A toy robot's fixed head is split into a front and a back, and this is the back. Measure from the seam and the centre line, with heights from the ground. At the seam the front is 38.4 mm wide, or 42 mm over its round ears, and its shell reaches from 220.8 to about 261, at the edge of the crest's opening. Its three 4.8 mm bosses, with 1.8 mm holes for 2.3 x 8 mm tapping screws with 4.4 mm heads, end 3 mm behind the seam, at height 227.6 10 mm to each side and at 250.4 in the middle. The torso's neck opening is 13.2 mm wide at its narrowest and reaches 7.1 mm behind the seam; its underside is at 218.3 and its collar's top at 220.7. Four 1 mm wires pass through. Both halves together trap two 9 mm ear caps at height 240.4, whose 11.2 mm flanges lie 17.6 to 18.8 mm from the centre, and a crest with its base at 254.2, widest there, which ends 14.1 mm behind the seam. The head must withstand a 70 N upward pull, shared by both halves. Yearly need: 100,000.

Everything this half holds can be trapped at the seam, so this half is one ABS shell, 1.8 mm thick, that pulls straight off its core.

The neck is rectangular, which stops the head turning. Below the torso's opening it spreads into a flange 2.4 mm thick that reaches 2.7 mm past the neck on each side. This half's share of the pull is 35 N, or 17.5 N a side. Even at the flange's edge that gives 17.5 x 2.7 = 47 N mm on a section of 7 x 2.4² / 6 = 6.7 mm³, about 7 MPa. The neck is hollow for the wires.

Three 7.2 mm bosses take the screws from behind, out of sight. Each has a socket 0.8 mm deep that plugs over the front's boss and lines up the seam, and 1.6 mm of plastic under the screw's head.

Ribs beside the ears carry half of each cap's groove. The crest's seat leans inward by 7°, so the crest can't lift out once the halves are closed.

The part in build123d (millimetres):

```python
"""Head back."""

import math
from bisect import bisect
from functools import cache
from itertools import accumulate
from build123d import *

WALL = 1.8
THIN = 1.5  # wall of small mouldings
DRAFT = 1.5
RIB_DRAFT = 0.6
SHUT_OFF = 3  # lean of a notch's edges, beyond which the mould's halves shut on each other
FIT = 0.1  # gap round a piece that is trapped
PLAY = 0.2  # on the diameter of a moulded pivot
FRONT, BACK = -1, 1
PILOT_D = 1.8
PILOT_DEPTH = 19
CLEAR_D = 2.6
BOSS_D = 4.8
WELL_D = 4.8
WELL_BOSS_D = 7.2
SEAT = 1.6  # plastic under a screw's head
SOCKET = 0.8  # a boss plugs this far into its mate
GATE_RELIEF = (3.5, 0.5)  # diameter and depth of the recess that faces the gate's scar on a gear or roller
GATE_POCKET = (2.3, 0.6)  # half width and depth of the pocket for an edge gate's scar, where a rim lies in a seat
NECK = (6.5, 7, 217.9)  # half width, half depth, z of its flange
NECK_FLANGE = (9.2, 2.4)  # half width, and thickness of flange and neck
HEAD = [(220.2, -12.4, 12.4, 18, 11.5, 2.3, 2.3), (223, -15.4, 15.4, 21.8, 15.2, 2.2, 2.2), (229, -18, 18, 24.8, 19.4, 2.15, 2.15), (238, -19.2, 19.2, 26, 21.6, 2.2, 2.2), (247, -18, 18, 24, 20.6, 2.2, 2.2),
        (255, -14.2, 14.2, 18.6, 16.4, 2.1, 2.1), (260, -9.2, 9.2, 12, 10.8, 2, 2), (262.4, -3.6, 3.6, 4.8, 4.4, 2, 2)]
HEAD_BASE = 220.8
VISOR, VISOR_Y = [(4, 250, 30), (11.2, 249.4, 3), (17.2, 242.4, 0.6), (4.4, 230.8, 6)], -10
VISOR_LAND, VISOR_LAND_Y = [(15.4, 244), (18.6, 242.4), (15.4, 240.9)], -11.6  # at each point of the visor its seat ends in a land
BROW = [(6, 253.4), (12.6, 252, 6), (21.5, 242), (5.6, 228, 6)]
CHEEK_HOLLOW = [(6.4, 227.4), (14.6, 235.4, 8), (23, 236.6), (23, 218), (10, 218)]
CHIN_VENT = [(2.6, 226.2), (4.2, 221.8)]
CREST = [(5.1, -16.4, 1), (7.6, -2, 20), (6.6, 13.4, 1)]
CREST_Z = 254.2
EAR, EAR_D, EAR_X, EAR_CAP_D = (0, 240.4), 13.6, 21, 9
HEAD_SCREWS = [(-10, 227.6), (10, 227.6), (0, 250.4)]
EYE_BOARD_Y = -7.4
EYE_BOARD_Z = 239.6
EYE_BOARD_HOLES, VISOR_BOSS_D = [(-10.6, 3.6), (10.6, 3.6)], 4.6
EYE_WINDOW = [(7.2, 246.8, 1), (7.2, 238, 1), (4, 233.6, 1)]


def along_x(u, v, h):
    return Vector(h, u, v)


def along_y(u, v, h):
    return Vector(u, h, v)


def along_z(u, v, h):
    return Vector(u, v, h)


def tan(degrees):
    return math.tan(math.radians(degrees))


def polar(centre, radius, degrees):
    return centre[0] + radius * math.cos(math.radians(degrees)), centre[1] + radius * math.sin(math.radians(degrees))


def both_sides(half):
    """A symmetric outline from the points of its +u half."""
    return [*half, *((-p[0], *p[1:]) for p in reversed(half) if p[0])]


def box(u0, u1, v0, v1, r=0):
    return [(u0, v0, r), (u1, v0, r), (u1, v1, r), (u0, v1, r)]


def lofted(wires, ruled=False):
    """A loft whose flat faces are true planes."""
    faces = Solid.make_loft(wires, ruled).faces()
    return Solid(Shell([Face(f.outer_wire()) if f.geom_type != GeomType.PLANE and f.is_planar else f for f in faces]))


def contour(frame, points, h, inset=0, smooth=False):
    """The closed outline through points (u, v, corner radius), drawn in by inset."""
    spots = [Vector(p[0], p[1]) for p in points]
    ring = list(zip(spots[-1:] + spots[:-1], spots, spots[1:] + spots[:1]))
    turn = math.copysign(1, sum(p.cross(b).Z for _, p, b in ring))
    corners = []
    for (a, p, b), given in zip(ring, points):
        into, out = (p - a).normalized(), (b - p).normalized()
        mitre = Vector(-into.Y - out.Y, into.X + out.X) * (turn / (1 + into.dot(out)))
        p, bend = p + (mitre.normalized() if smooth else mitre) * inset, math.acos(max(-1, min(1, into.dot(out))))
        if len(given) > 2 and given[2]:
            r = max(given[2] - inset * math.copysign(1, into.cross(out).Z) * turn, 0.3)
            leg, sag = r * math.tan(bend / 2), r / math.cos(bend / 2) - r
            corners.append([p - into * leg, p + (out - into).normalized() * sag, p + out * leg])
        else:
            corners.append([p])
    corners = [[frame(q.X, q.Y, h) for q in corner] for corner in corners]
    if smooth:
        steps, spots, cut = [0, *accumulate((b - p).length for _, p, b in ring)], [c[0] for c in corners * 2], len(ring) // 2
        way = lambda k: (spots[k + 1] - spots[k - 1]).normalized()
        return Wire([Edge.make_spline(spots[a:b + 1], [way(a), way(b)], parameters=steps[a:b + 1], scale=False) for a, b in ((0, cut), (cut, len(ring)))])
    edges = []
    for corner, following in zip(corners, corners[1:] + corners[:1]):
        edges += [Edge.make_three_point_arc(*corner)] if len(corner) > 1 else []
        edges.append(Edge.make_line(corner[-1], following[0]))
    return Wire(edges)


def pad(frame, points, profile, smooth=False, ruled=True):
    """An outline raised through the steps (h, inset) of a profile."""
    return lofted([contour(frame, points, h, inset, smooth) for h, inset in profile], ruled)


def prism(frame, points, root, tip, grow=0, draft=RIB_DRAFT, smooth=False):
    """An outline that has its size at the root and narrows toward the tip."""
    return pad(frame, points, [(root, -grow), (tip, abs(tip - root) * tan(draft) - grow)], smooth)


def turned(frame, at, profile):
    """A round feature about the frame's height through at, from its steps (h, diameter)."""
    origin, axis = frame(*at, 0), frame(*at, 1) - frame(*at, 0)
    out = Plane(origin, z_dir=axis).x_dir.rotate(Axis((0, 0, 0), axis), 35)
    points = [(profile[0][0], 0), *(step for step in profile if step[1]), (profile[-1][0], 0)]
    section = Face(Wire.make_polygon([origin + axis * h + out * (d / 2) for h, d in points]))
    return Solid.revolve(section, 360, Axis(origin, axis))


def post(frame, at, root, tip, d, draft=RIB_DRAFT):
    """A boss or core pin of diameter d at its tip."""
    return turned(frame, at, [(root, d + 2 * abs(tip - root) * tan(draft)), (tip, d)])


def core_pin(frame, at, mouth, end, d):
    """A cored hole of diameter d at its mouth, with draft where it is deep."""
    depth = abs(end - mouth)
    return turned(frame, at, [(mouth, d), (end, d - 2 * depth * tan(RIB_DRAFT) * (depth > 3.2))])


def beyond(frame, side, h=0, reach=400):
    """All that lies on that side of height h."""
    return prism(frame, box(-reach, reach, -reach, reach), h, h + reach * side, draft=0)


def arch(frame, v, u0, u1, high, n0, n1, slope, base):
    """Half a section from u0 over its crown to u1. n: 2 is an ellipse, 6 nearly square; slope is the draft."""
    mid, half = (u0 + u1) / 2, (u1 - u0) / 2
    lean, fine = min(slope * abs(high - base), 0.6 * half), []
    for k in range(201):
        t, n = k * math.pi / 200, n0 if k < 100 else n1
        rise = abs(math.sin(t)) ** (2 / n) if 0 < k < 200 else 0
        fine.append(Vector(mid - (half - lean * rise) * math.copysign(abs(math.cos(t)) ** (2 / n), math.cos(t)), base + (high - base) * rise))
    run = [0, *accumulate((b - a).length for a, b in zip(fine, fine[1:]))]
    spots = [(bisect(run, s := run[-1] * k / 14) - 1, s) for k in range(1, 14)]
    points = [fine[0], *(fine[i] + (fine[i + 1] - fine[i]) * ((s - run[i]) / (run[i + 1] - run[i])) for i, s in spots), fine[-1]]
    points = [frame(p.X, v, p.Y) for p in points]
    ways = [(frame(lean, v, way * (high - base)) - frame(0, v, 0)).normalized() * (run[-1] / 14) for way in (1, -1)]
    return Wire([Edge.make_spline(points, ways, parameters=list(range(15)), scale=False), Edge.make_line(points[-1], points[0])])


def resampled(rows, count):
    """Rows at even steps, on curves that pass through the given ones without overshooting."""
    steps = [math.hypot(b[0] - a[0], max(abs(q - p) for p, q in zip(a[1:4], b[1:4]))) for a, b in zip(rows, rows[1:])]
    rates = [[(q - p) / h for p, q in zip(a, b)] for a, b, h in zip(rows, rows[1:], steps)]
    slopes = [rates[0], *([2 * p * q / (p + q) if p * q > 0 else 0 for p, q in zip(a, b)] for a, b in zip(rates, rates[1:])), rates[-1]]
    out = []
    for i in range(count):
        s, k = i * sum(steps) / (count - 1), 0
        while k < len(steps) - 1 and s > steps[k]:
            s, k = s - steps[k], k + 1
        t, h = s / steps[k], steps[k]
        out.append([(1 + 2 * t) * (1 - t) ** 2 * a + t * (1 - t) ** 2 * h * p + t * t * (3 - 2 * t) * b + t * t * (t - 1) * h * q
                    for a, b, p, q in zip(rows[k], rows[k + 1], slopes[k], slopes[k + 1])])
    return out


def half_body(frame, rows, side, inset=0, past=0, count=16):
    """One side of a smooth body through rows (v, u0, u1, height on the -side, height on the +side, n0, n1).
    With inset its surface lies that far in; past carries it over the parting."""
    rows = resampled([(r[0], r[1], r[2], r[3 if side < 0 else 4], *r[5:]) for r in rows], count)
    wires = []
    for k, (v, u0, u1, high, n0, n1) in enumerate(rows):
        a, b = rows[max(k - 1, 0)], rows[min(k + 1, count - 1)]
        lean = [math.atan2(q - p, b[0] - a[0]) for p, q in ((b[1], a[1]), (a[2], b[2]), (a[3], b[3]))]
        mean = sum(lean) / 3
        shift = inset * math.sin(mean)
        drawn = [(inset - shift * math.sin(t)) / math.cos(t) for t in lean]
        steep = min(1 / math.cos(max(abs(lean[0]), abs(lean[1]))), 4)
        wires.append(arch(frame, v + shift, u0 + drawn[0], u1 - drawn[1], side * (high - drawn[2]), n0, n1, tan(DRAFT) * steep, -side * past))
    return lofted(wires)


def joined(*solids):
    return solids[0].fuse(*solids[1:]) if len(solids) > 1 else solids[0]


def less(shape, *tools):
    return shape.cut(*tools)


def common(a, b):
    """What two shapes share."""
    solids = [solid for part in a.intersect(b) for solid in part.solids()]
    return solids[0] if len(solids) == 1 else Compound(solids)


def flipped(shape):
    """The right-hand twin of a left-hand shape."""
    return shape.mirror(Plane.YZ)


class Half:
    """The features of a moulded shell on one side of its parting: skin and room, the ribs and bosses that stand in the room,
    notches (formed by the core), openings (notches whose core shuts on the skin) and wells (formed by the cavity)."""

    def __init__(self, frame, side, skin, room):
        self.frame, self.side, self.skin, self.room = frame, side, skin, room
        self.far = 40 * side
        self.ribs, self.notches, self.openings, self.wells = [], [], [], []

    def post(self, at, tip, d, bore=0, depth=0):
        self.ribs.append(post(self.frame, at, self.far, tip, d))
        if bore:
            self.notches.append(core_pin(self.frame, at, tip - 0.3 * self.side, tip + depth * self.side, bore))

    def rib(self, outline, tip):
        self.ribs.append(pad(self.frame, outline, [(self.far, -abs(self.far - tip) * tan(RIB_DRAFT)), (tip, 0)]))

    def web(self, at, degrees, tip, width=BOSS_D - 0.6):
        """Ties a boss to the wall beside it."""
        self.rib([polar(polar(at, r, degrees), width / 2, degrees + way * 90) for r, way in ((0, -1), (6, -1), (6, 1), (0, 1))], tip)

    def depth(self, at, tip):
        """How far a pilot hole from tip may run before it meets the wall."""
        origin, way = self.frame(*at, tip), self.frame(*at, self.side) - self.frame(*at, 0)
        rays = [Axis(self.frame(*polar(at, PILOT_D / 2, a), tip), way) for a in range(0, 360, 90)]
        return min(PILOT_DEPTH, *(max((p - origin).dot(way) for p, _ in self.room.find_intersection_points(ray)) + 0.3 for ray in rays))

    def boss(self, at, tip, d=BOSS_D):
        self.post(at, tip, d, PILOT_D, self.depth(at, tip))

    def screw(self, at, head, meet=0):
        """A screw boss that plugs into the well of the half on the head's side."""
        if head != self.side:
            return self.boss(at, meet)
        self.post(at, meet - head * SOCKET, WELL_BOSS_D, BOSS_D + PLAY, SOCKET)
        self.well(at, meet + head * SEAT, meet - head * 0.2)

    def well(self, at, seat, end):
        """The way in for a screw's head, and the clear hole under it."""
        self.wells.append(turned(self.frame, at, [(self.far, WELL_D + 2 * abs(self.far - seat) * tan(RIB_DRAFT)), (seat, WELL_D), (seat, CLEAR_D), (end, CLEAR_D)]))

    def dowel(self, at, pin_side, meet=0):
        if pin_side == self.side:
            self.ribs.append(turned(self.frame, at, [(self.far, 4.4), (meet, 3.4), (meet, 2.2), (meet - 2.4 * self.side, 2.12), (meet - 2.8 * self.side, 1.6)]))
        else:
            self.post(at, meet, BOSS_D, 2.2 + FIT, self.depth(at, meet))

    def notch(self, outline, top):
        self.notches.append(prism(self.frame, outline, -0.4 * self.side, top, (abs(top) + 0.4) * tan(SHUT_OFF), SHUT_OFF))

    def relief(self, at, tip):
        """A recess in a thrust face, round the pin."""
        d, deep = GATE_RELIEF
        self.notches.append(core_pin(self.frame, at, tip - 0.1 * self.side, tip + deep * self.side, d))

    def window(self, outline, floor):
        self.wells.append(pad(self.frame, outline, [(self.far, -abs(self.far - floor) * tan(RIB_DRAFT)), (floor, 0)]))

    def hole(self, at, floor, d):
        self.wells.append(post(self.frame, at, self.far, floor, d, 0))


def hollow(half):
    """The room and all that lies over the parting, less the ribs and bosses."""
    air = joined(half.room, beyond(half.frame, -half.side))
    return less(air, *half.ribs) if half.ribs else air


def bore(d, x0, x1, taper=0):
    """A bore along x with a lead-in at each end."""
    return turned(along_x, (0, 0), [(x0 - 0.2, d + taper + 1), (x0 + 0.3, d + taper), (x1 - 0.3, d), (x1 + 0.2, d + 1)])


@cache
def head_ball(side, inset=0, past=0):
    return half_body(along_y, HEAD, side, inset, past)


def above_jaw(side, inset):
    z = HEAD_BASE + inset
    return prism(along_x, [(-side, z), (side * 40, z + 40 * tan(RIB_DRAFT)), (side * 40, 280), (-side, 280)], -30, 30, draft=0)


def crest_walls(grow):
    return prism(along_z, both_sides(CREST), CREST_Z - max(grow, 0), 265, grow + 0.7, 7)


def ear_profile(grow=0):
    """An ear cap, with the flange that the head's halves trap."""
    d = EAR_CAP_D + 2 * grow
    return [(EAR_X - 3.4 - grow, d + 2.2), (EAR_X - 2.2 + grow, d + 2.2), (EAR_X - 2.2 + 2.4 * grow, d), (EAR_X + 0.1 + grow, d)]


@cache
def head(side):
    wide, deep, flange = NECK
    reach, thick = NECK_FLANGE
    skin, room = common(head_ball(side), above_jaw(side, 0)), common(head_ball(side, WALL, 0.5), above_jaw(side, WALL))
    neck = both_sides([(reach, flange - thick), (reach, flange), (wide, flange), (wide, HEAD_BASE + 1)])
    ears = [common(turned(along_x, EAR, [(way * 16, EAR_D + 1), (way * (EAR_X - 0.7), EAR_D), (way * EAR_X, EAR_D - 1.6), (way * (EAR_X + 0.05), 6)]), beyond(along_y, side)) for way in (-1, 1)]
    if side == FRONT:
        skin = joined(skin, common(head_ball(side, -0.6), prism(along_y, both_sides(BROW), 1, -30)))
        dents = [prism(along_y, outline, -30, -6.5, 0.2) for outline in (CHEEK_HOLLOW, [(-x, *rest) for x, *rest in CHEEK_HOLLOW], both_sides(CHIN_VENT))]
        skin = less(skin, *(less(dent, head_ball(side, 0.6)) for dent in dents), prism(along_y, both_sides(VISOR), -30, VISOR_Y, FIT + 20 * tan(RIB_DRAFT)))
        room = less(room, prism(along_y, both_sides(VISOR), -30, VISOR_Y + THIN, THIN + 22 * tan(RIB_DRAFT)))
    skin = joined(skin, *ears, prism(along_y, neck, 0, side * deep))
    room = joined(room, prism(along_y, box(thick - wide, wide - thick, flange - thick - 1, HEAD_BASE + 3), -side * 0.5, side * (deep - thick), draft=SHUT_OFF))
    half = Half(along_y, side, skin, room)
    for at in HEAD_SCREWS:
        half.screw(at, BACK, 3)
    half.rib(box(-0.7, 0.7, HEAD_SCREWS[2][1] + 1.8, CREST_Z - 0.35), side * 4)
    for way in (-1, 1):
        half.rib(box(way * (EAR_X - 4.9), way * EAR_X, EAR[1] - 7, EAR[1] + 7), 0)
    ear_seat = turned(along_x, EAR, [(14, EAR_CAP_D - 1), (EAR_X - 3.7, EAR_CAP_D - 1), *ear_profile(FIT)[:-1], (EAR_X + 1, EAR_CAP_D + 2 * FIT)])
    half.notches += [ear_seat, flipped(ear_seat), crest_walls(FIT)]
    across, pocket = GATE_POCKET  # for the gates of crest and visor
    if side == BACK:
        half.notches.append(prism(along_y, box(-across, across, CREST_Z - FIT, CREST_Z + 1.2), CREST[-1][1] - 1, CREST[-1][1] + 0.8 + pocket, draft=0))
    else:
        half.notch(box(-across, across, VISOR[-1][1] - 2, VISOR[-1][1] + pocket), VISOR_Y - 1.6)
        half.window(both_sides(EYE_WINDOW), VISOR_Y + THIN + 0.3)
        for way in (-1, 1):
            half.window([(way * x, z) for x, z in VISOR_LAND], VISOR_LAND_Y)
        for x, z in EYE_BOARD_HOLES:
            half.post((x, EYE_BOARD_Z + z), EYE_BOARD_Y, VISOR_BOSS_D + 2.4)
            half.hole((x, EYE_BOARD_Z + z), EYE_BOARD_Y + 0.3, VISOR_BOSS_D + 0.3)
    return half


half = head(BACK)

with BuildPart() as piece:
    add([half.skin, beyond(half.frame, -half.side, reach=300)])
    for cuts in (hollow(half), half.notches + half.openings, half.wells):
        if cuts:
            add(cuts, mode=Mode.SUBTRACT)

result = piece.part
```
